- Encloses the nut of an emergency stop button under a small steel shelf, so that hands and cloths don't catch on it.
- Datum: the button's axis at the shelf's underside.
- Shelf: 4 mm thick, 116 mm wide, ending 28 mm behind the axis with 12 mm corners. It has two 3.4 mm holes, 50 mm to each side and 38 mm ahead, for 2.9 x 9.5 tapping screws from above.
- Nut: 27 mm across flats, 6 mm high. The button's body, 19 mm across, hangs 42 mm down and ends in a cable.
- The shelf's support starts 65 mm ahead of the axis and slopes back at 25° from vertical as it goes down.
- Indoors, splashes of detergent; no load but handling.
- 60 a year.

At 60 a year a mould can't pay for itself, so this is a print in ASA. The cover is an open tray 116 x 78 mm and 20 mm high, with walls and floor of 2 mm. It prints on its floor without support, and its sides and its 12 mm rear corners run flush with the shelf.

The sloping support decides how it goes on. Pushed straight up, the tray's front would hit it, so the tray slides up along the slope. During that the button's body moves back relative to the tray: 24 mm of body passes the floor, and 24 x tan 25° = 11 mm. The opening in the floor is therefore a slot 20 mm wide, lengthened by 12 mm. It stays partly open, so the tray isn't watertight.

Two 8 mm posts reach the shelf and take the tapping screws in 2.3 mm holes, 9 mm deep. The screws enter them by 5.5 mm.

The model, in FreeCAD:

```python
"""Stop cover."""

import FreeCAD as App
import Part
from FreeCAD import Vector

SIDES = (-1, 1)
STOP_Y = 124
SHELF_W, STOP_COVER, STOP_COVER_SCREWS, STOP_COVER_Y = 116, (78, 20), (100, 0), 86


def pattern(size, centre=Vector(0, 0, 0)):
    """Two or four places at the corners of a rectangle."""
    return [centre + Vector(x * size[0] / 2, y * size[1] / 2, 0) for x in (SIDES if size[0] else (0,)) for y in (SIDES if size[1] else (0,))]


def holes(shape, places, diameter, depth=None, above=0):
    """Drills down the z of each place: from above it to depth, or right through."""
    bottom, tall = (-depth, depth + above) if depth else (-1500, 3000)
    return shape.cut([Part.makeCylinder(diameter / 2, tall, place + Vector(0, 0, bottom)) for place in places])


def rounded_box(width, length, height, radius, centre):
    """A box with rounded upright edges, hanging down from the centre of its top."""
    box = Part.makeBox(width, length, height, centre - Vector(width / 2, length / 2, height))
    upright = [e for e in box.Edges if e.BoundBox.ZLength > height / 2]
    return box.makeFillet(radius, upright)


length, high = STOP_COVER
screws = pattern(STOP_COVER_SCREWS, Vector(0, STOP_COVER_Y - STOP_Y, 0))
middle = Vector(0, 28 - length / 2, 0)

outside, inside = [
    rounded_box(SHELF_W - 2 * inset, length - 2 * inset, high - inset, 12 - inset, middle)
    for inset in (0, 2)
]
cover = outside.cut(inside)
posts = [Part.makeCylinder(4, high, place - Vector(0, 0, high)) for place in screws]
cover = cover.fuse(posts).removeSplitter()
cover = holes(cover, screws, 2.3, 9)

# it slides on along the shelf's sloping support
slot = Part.Wire([
    Part.Arc(Vector(10, 0, 0), Vector(0, 10, 0), Vector(-10, 0, 0)).toShape(),
    Part.LineSegment(Vector(-10, 0, 0), Vector(-10, -12, 0)).toShape(),
    Part.Arc(Vector(-10, -12, 0), Vector(0, -22, 0), Vector(10, -12, 0)).toShape(),
    Part.LineSegment(Vector(10, -12, 0), Vector(10, 0, 0)).toShape(),
])
cover = cover.cut(Part.Face(slot).extrude(Vector(0, 0, -high)))

result = cover.removeSplitter()
Part.show(result)
```
